The base axis of a small robot is driven by a toothed belt onto the hollow input of its reducer. This is the pulley on that input.

- Hub: 42 mm diameter, pointing down, with six M3 threads on a 35.5 mm circle in its end face. That face is the datum.
- A cable tube of 27 mm, which doesn't spin with the hub, passes through the middle.
- Belt: HTD 3M, 9 mm wide, its middle 1 mm below the datum. The motor's pulley has flanges and will be bought to match, 1:1.
- The belt is already hanging in place when this part is fitted from below.
- Up to 4400 rpm and 2.5 N m, in both directions.
- 400 a year. Our shop has lathes and mills, but no gear cutter.

The hub sets the tooth count. With 48 teeth the root circle is 42.5 mm, which leaves a quarter of a millimetre round a 42 mm hub. With 56 teeth the rim there is 4 mm thick.

It has no flanges, because it must slide up into the hanging belt; the motor's pulley keeps the belt in line. The teeth are 12 mm long, 1.5 mm more than the belt at each side.

I turn it from 6061. A 42 mm bore, 5 mm deep, centres it on the hub, and a 4 mm web takes the six screws. Their heads lie in a 3 mm recess, flush with the lower end. The web's hole is 29.5 mm, 1.25 mm clear of the tube all round. Without a gear cutter, the tooth spaces are milled with a small end mill, half from each end, so that the tool stays short. Anodising gives the belt a harder face to run on.

The model, in build123d:

```python
"""J1 hollow pulley."""

import math
from collections import namedtuple
from functools import cache
from build123d import *

LEAD_IN = 0.5
PITCH = {2: 0.4, 3: 0.5, 4: 0.7, 5: 0.8, 6: 1.0, 8: 1.25}
CLEAR = {3: 3.4, 4: 4.5, 5: 5.5, 6: 6.6, 8: 9}
Hollow = namedtuple("Hollow", "size ratio flange thick circle screws screw body depth reach spline_circle spline_screws bore shaft hub hub_circle hub_end")
HOLLOW_25 = Hollow(25, 80, 110, 24, 102, 12, 4, 90, 2.5, 34.5, 77, 16, 29, 35, 42, 35.5, 52)
HOLLOW_17 = Hollow(17, 80, 84, 7, 74, 12, 3, 64, 28.5, 20, 54, 16, 19, 24, 32, 25.5, -35.5)
BELT_PITCH = 3
BELT_LAND = 0.38
GROOVE_DEPTH, GROOVE_R, GROOVE_FLANK, TOOTH_TIP_R = 1.28, 0.9, 9, 0.3  # the tooth space of an HTD 3M pulley
Belt = namedtuple("Belt", "teeth centres width rim")
BELTS = {"J1": Belt(56, 75, 9, 1), "J2": Belt(48, 117, 9, 1), "J3": Belt(40, 165, 9, 1), "J4": Belt(36, 57, 6, 1), "J5": Belt(30, 114, 6, 0.8)}


def chain(circles, grow=0.0):
    """A face whose edge runs anticlockwise round the circles (u, v, radius) and along their tangents."""
    circles = [(u, v, r + grow) for u, v, r in circles]
    headings = []
    for (u0, v0, r0), (u1, v1, r1) in zip(circles, circles[1:] + circles[:1]):
        sine = (r1 - r0) / math.hypot(u1 - u0, v1 - v0)
        headings.append(math.atan2(v1 - v0, u1 - u0) - math.asin(sine if abs(sine) < 1 - 1e-9 else round(sine)))
    edges = []
    for k, circle in enumerate(circles):
        on = lambda c, a: Vector(c[0] + c[2] * math.sin(a), c[1] - c[2] * math.cos(a))
        come, go = headings[k - 1], headings[k]
        turn = (go - come) % math.tau if circle[2] > 0 else -((come - go) % math.tau)
        edges.append(Edge.make_three_point_arc(on(circle, come), on(circle, come + turn / 2), on(circle, go)))
        start, end = on(circle, go), on(circles[(k + 1) % len(circles)], go)
        if (end - start).length > 1e-4:
            edges.append(Edge.make_line(start, end))
    return Face(Wire(edges))


def outline(circles, grow=0.0):
    if len(circles) > 1:
        return chain(circles, grow)
    u, v, radius = circles[0]
    return Face(Wire(Edge.make_circle(radius + grow, Plane((u, v, 0)))))


def ring_of(count, diameter, centre=(0, 0), start=0):
    turns = [math.radians(start + 360 * k / count) for k in range(count)]
    return [(centre[0] + diameter / 2 * math.cos(a), centre[1] + diameter / 2 * math.sin(a)) for a in turns]


def polar(radius, turn, centre=(0, 0)):
    return ring_of(1, 2 * radius, centre, turn)[0]


SIDE = Plane((0, 0, 0), (1, 0, 0), (0, -1, 0))  # u = x, v = z
END = Plane((0, 0, 0), (0, 1, 0), (1, 0, 0))  # u = y, v = z


def rod(plane, at, diameter, h0, h1):
    return Solid.make_cylinder(diameter / 2, abs(h1 - h0), Plane(plane.from_local_coords((*at, min(h0, h1))), plane.x_dir, plane.z_dir))


def turned(profile, plane=Plane.XY):
    """A solid of revolution from (radius, height) corners."""
    return plane * Solid.revolve(Face(Wire.make_polygon([(r, 0, h) for r, h in profile])), 360, Axis.Z)


def arc_slot(plane, at, radius, width, start, end, h0, h1):
    """A slot with round ends along an arc, or a ring if the arc closes."""
    if end - start >= 360:
        return rod(plane, at, 2 * radius + width, h0, h1) - rod(plane, at, 2 * radius - width, h0, h1)
    path = Edge.make_three_point_arc(*[polar(radius, turn, at) for turn in (start, (start + end) / 2, end)])
    return Solid.extrude(plane.offset(h0) * Face(Wire([path]).offset_2d(width / 2)), plane.z_dir * (h1 - h0))


def prism(plane, circles, h0, h1, grow=0.0):
    return Solid.extrude(plane.offset(h0) * outline(circles, grow), plane.z_dir * (h1 - h0))


Flat = namedtuple("Flat", "name area top level")  # area: u0, u1, v0, v1
Pocket = namedtuple("Pocket", "name shape top floor cored", defaults=(False,))
Track = namedtuple("Track", "name at radius width start end top floor")
Bore = namedtuple("Bore", "name at d top floor cored fit", defaults=(0, False))  # a fit is H7 and has a lead-in
Sunk = namedtuple("Sunk", "name points d top floor")
Drilled = namedtuple("Drilled", "name points d top floor fit", defaults=(False,))
Reamed = namedtuple("Reamed", "name points d top depth")  # blind
TAP_RUNOUT = 3  # pitches of drilled hole under a thread
Tapped = namedtuple("Tapped", "name points size top depth through runout", defaults=(False, TAP_RUNOUT))
Backface = namedtuple("Backface", "name points d level width hole")  # a seat that looks away from the spindle
PLANES = {"X": (END, 1), "Y": (SIDE, -1), "Z": (Plane.XY, 1)}
REAM_STOCK, REAM_RUNOUT = 0.2, 0.7


def removed(side, cut):
    """The solids that one feature takes away."""
    plane, sense = PLANES[side[1]]
    out = sense * (1 if side[0] == "+" else -1)
    spun = lambda at, profile: turned([(r, out * h) for r, h in profile], Plane(plane.from_local_coords((*at, 0)), plane.x_dir, plane.z_dir))
    high = lambda level: level * sense * out
    if isinstance(cut, Flat):
        u0, u1, v0, v1 = cut.area
        return [Solid.extrude(plane.offset(sense * cut.level) * Face(Wire.make_polygon([(u0, v0), (u1, v0), (u1, v1), (u0, v1)])), plane.z_dir * (sense * (cut.top - cut.level) + out))]
    if isinstance(cut, Pocket):
        return [prism(plane, cut.shape, sense * cut.floor, sense * cut.top + out * 0.5)]
    if isinstance(cut, Track):
        return [arc_slot(plane, cut.at, cut.radius, cut.width, cut.start, cut.end, sense * cut.floor, sense * cut.top + out * 0.5)]
    if isinstance(cut, Backface):
        return [rod(plane, at, cut.d, sense * cut.level, sense * cut.level - out * cut.width) for at in cut.points]
    top = high(cut.top)
    if isinstance(cut, (Tapped, Reamed)):
        size, stock, runout = (cut.d, REAM_STOCK, REAM_RUNOUT) if isinstance(cut, Reamed) else (cut.size, PITCH[cut.size], cut.runout * PITCH[cut.size])
        r, core, end = size / 2, (size - stock) / 2, top - cut.depth
        tip = end - runout
        below = [(r, end - 0.2), (0, end - 0.2)] if isinstance(cut, Tapped) and cut.through else [(r, end), (core, end), (core, tip), (0, tip - core * math.tan(math.radians(20)))]
        return [spun(at, [(0, top + 0.2), (r, top + 0.2), *below]) for at in cut.points]
    r, floor = cut.d / 2, high(cut.floor)
    mouth = [(r + LEAD_IN + 0.2, top + 0.2), (r, top - LEAD_IN)] if isinstance(cut, Bore) and cut.fit else [(r, top + 0.2)]
    return [spun(at, [(0, top + 0.2), *mouth, (r, floor), (0, floor)]) for at in ([cut.at] if isinstance(cut, Bore) else cut.points)]


def machine(sides):
    """Cuts the features out of the part that is being built: faces and seats first, then the holes."""
    features = [(side, cut) for side, cuts in sides.items() for cut in cuts]
    for kinds in ((Flat,), (Pocket, Bore, Sunk, Backface), (Track, Drilled, Reamed, Tapped)):
        tools = [solid for side, cut in features if isinstance(cut, kinds) for solid in removed(side, cut)]
        if tools:
            add(tools, mode=Mode.SUBTRACT)


Round = namedtuple("Round", "outside inside edge groove", defaults=((), 0.3, None))


def contour(steps, edge, inward=False):
    """The corners (radius, z) of a stepped face, its outer edges chamfered."""
    way, points = -1 if inward else 1, []
    for k, (diameter, z0, z1) in enumerate(steps):
        r = diameter / 2
        for z, into, other in ((z0, 1, steps[k - 1] if k else None), (z1, -1, steps[k + 1] if k + 1 < len(steps) else None)):
            rise = way * (r - other[0] / 2) if other else 1e3
            size = min(edge, rise / 2.5, (z1 - z0) / 2.5)
            points += [(r - way * size, z), (r, z + into * size)][::into] if size > 0.15 else [(r, z)]
    return points


def turn_up(shape):
    """Revolves a turned piece in the part that is being built."""
    inside = contour(shape.inside, shape.edge, True) if shape.inside else [(0, shape.outside[0][1]), (0, shape.outside[-1][2])]
    add(turned(contour(shape.outside, shape.edge) + inside[::-1]))
    if shape.groove:
        diameter, z0, z1 = shape.groove
        add(turned([(diameter / 2, z0), (diameter, z0), (diameter, z1), (diameter / 2, z1)]), mode=Mode.SUBTRACT)


def tip_diameter(belt):
    return round(belt.teeth * BELT_PITCH / math.pi - 2 * BELT_LAND, 2)


def tooth_space(belt, inset=0.0):
    """The way round a tooth space that opens toward +x: its corners, each with the radius that leads to it. Clockwise arcs are negative."""
    tip = tip_diameter(belt) / 2
    floor, along, across_ = Vector(tip - GROOVE_DEPTH + GROOVE_R, 0), Vector(*polar(1, GROOVE_FLANK)), Vector(*polar(1, GROOVE_FLANK + 90))
    crest, foot = tip - TOOTH_TIP_R + 0.01, floor + across_ * (GROOVE_R + TOOTH_TIP_R)  # the tip's arc runs out just over the turned face
    centre = foot + along * (math.sqrt(crest**2 - foot.dot(across_)**2) - foot.dot(along))
    hollow_r, tip_r = GROOVE_R - inset, TOOTH_TIP_R + inset
    side = [floor + across_ * hollow_r, centre - across_ * tip_r, centre * (1 + tip_r / crest)]
    points = [(p.X, -p.Y) for p in side[::-1]] + [(floor.X - hollow_r, 0)] + [(p.X, p.Y) for p in side]
    return list(zip(points, (None, tip_r, None, -hollow_r, -hollow_r, None, tip_r)))


def grooves(belt, z0, z1):
    """The tooth spaces of a pulley."""
    way = tooth_space(belt)
    way += [((tip_diameter(belt) / 2 + 2, 0), None), way[0]]
    with BuildLine(mode=Mode.PRIVATE) as edge:
        for (start, _), (end, radius) in zip(way, way[1:]):
            if radius:
                RadiusArc(start, end, -radius)
            else:
                Line(start, end)
    space = Solid.extrude(Pos(0, 0, z0) * Face(edge.wire()), (0, 0, z1 - z0))
    return [space.rotate(Axis.Z, 360 * k / belt.teeth) for k in range(belt.teeth)]


HOLLOW_PULLEYS = {"J1": Round([(tip_diameter(BELTS["J1"]), -7, 5)], [(43, -7, -4), (HOLLOW_25.bore + 0.5, -4, 0), (HOLLOW_25.hub, 0, 5)]),
                  "J4": Round([(tip_diameter(BELTS["J4"]), -10, -3), (38, -3, 3)], [(HOLLOW_17.bore + 0.5, -10, 0), (HOLLOW_17.hub, 0, 3)])}
HOLLOW_UNITS = {"J1": HOLLOW_25, "J4": HOLLOW_17}


def pulley_web(joint):
    return HOLLOW_PULLEYS[joint].inside[-2][1]


def hollow_pulley_cuts(joint):
    return {"-Z": [Drilled("screw holes", ring_of(6, HOLLOW_UNITS[joint].hub_circle), CLEAR[3], pulley_web(joint), 0.5)]}


@cache
def make_hollow_pulley(joint):
    _, start, end = HOLLOW_PULLEYS[joint].outside[0]
    with BuildPart() as pulley:
        turn_up(HOLLOW_PULLEYS[joint])
        add(grooves(BELTS[joint], start - 1, end), mode=Mode.SUBTRACT)
        machine(hollow_pulley_cuts(joint))
    return pulley.part


result = make_hollow_pulley('J1')
```
